Silicone at up to 6 bar leaves a dispensing valve through a G1/8 thread, 10 mm deep, in the valve's lower end face. A bought Luer nipple with an M6 stud 6 mm long has to sit on the same axis with its shoulder 24 mm below that face, where a guide steadies its 10 mm collar. Design the link between the two; it must come off with a spanner for cleaning, and 300 are made a year.

The link is a straight passage with one thread at each end, and a spanner has to grip it. Turning it from 14 mm hexagon bar gives the flats for nothing. Stainless steel suits a part that is wetted by silicone and scraped clean, and the free-cutting grade threads easily.

The hexagon is 24 mm long, which puts the nipple at its height. The upper end is a G1/8 stud 8 mm long, so it doesn't bottom in the 10 mm thread. A neck of 8.2 mm under it lets the hexagon's face seat flat.

A 4 mm bore runs right through and can be rodded out. It leaves 2.1 mm of wall at the neck, the thinnest place. The M6 thread below is 8 mm deep for the 6 mm stud, with 4 mm of metal between it and the flats.

The model, in build123d:

```python
"""Tip adapter, upright as fitted; the valve's lower end face is at z = -44."""

import math
from build123d import *

UP = (0, 0, 1)
DOWN = (0, 0, -1)
CUT = Mode.SUBTRACT
G18, G14, OUTLET_THREAD = 9.73, 13.16, 24  # 1/8 and 1/4 pipe threads; M24 x 1.5
PITCH = {3: 0.5, 4: 0.7, 5: 0.8, 6: 1, 8: 1.25, G18: 0.907, 10: 1.5, G14: 1.337, OUTLET_THREAD: 1.5}
CORE = {3: 2.5, 4: 3.3, 5: 4.2, 6: 5, 8: 6.8, G18: 8.8, 10: 8.5, G14: 11.8, OUTLET_THREAD: 22.5}
CAP_Z = -44
HEX_AF = 14
HEX_Z = -68
TIP_BORE = 4


def spots(points, way=UP):
    """Places whose z points along way, out of the work."""
    return [Plane(p, z_dir=way).location for p in points]


def drilled(points, way, d, depth):
    with Locations(*spots(points, way)):
        Cylinder(d / 2, depth, align=(Align.CENTER, Align.CENTER, Align.MAX), mode=CUT)


def turned(profile):
    """Section of a round piece about z, from (radius, z) corners."""
    with BuildSketch(Plane.XZ) as section:
        Polygon(*profile, align=None)
    return section.sketch


def hollowed(points, way, profile):
    tool = Solid.revolve(turned(profile).face(), 360, Axis.Z)
    with Locations(*spots(points, way)):
        add(tool, mode=CUT)


def blind_thread(d, depth):
    """(radius, depth) corners of a tapped blind hole: the thread, three pitches of core and the drill's point."""
    core, floor = CORE[d] / 2, round(depth + 3 * PITCH[d], 1)
    return [(d / 2, 0), (d / 2, depth), (core, depth), (core, floor), (0, floor + core * math.tan(math.radians(31)))]


def tapped(points, way, d, depth):
    hollowed(points, way, [(0, 0)] + [(r, -z) for r, z in blind_thread(d, depth)])


def hexagon(flats, z, height):
    with BuildSketch(Plane.XY.offset(z)) as section:
        RegularPolygon(flats / 2, 6, major_radius=False)
    extrude(section.sketch, height)


r = G18 / 2
with BuildPart() as adapter:
    hexagon(HEX_AF, HEX_Z, CAP_Z - HEX_Z)
    revolve(turned([(0, CAP_Z), (4.1, CAP_Z), (4.1, CAP_Z + 2), (r, CAP_Z + 2), (r, CAP_Z + 7.3), (r - 0.7, CAP_Z + 8), (0, CAP_Z + 8)]), Axis.Z)
    tapped([(0, 0, HEX_Z)], DOWN, 6, 8)
    drilled([(0, 0, HEX_Z)], DOWN, TIP_BORE, CAP_Z + 8 - HEX_Z)

result = adapter.part
```
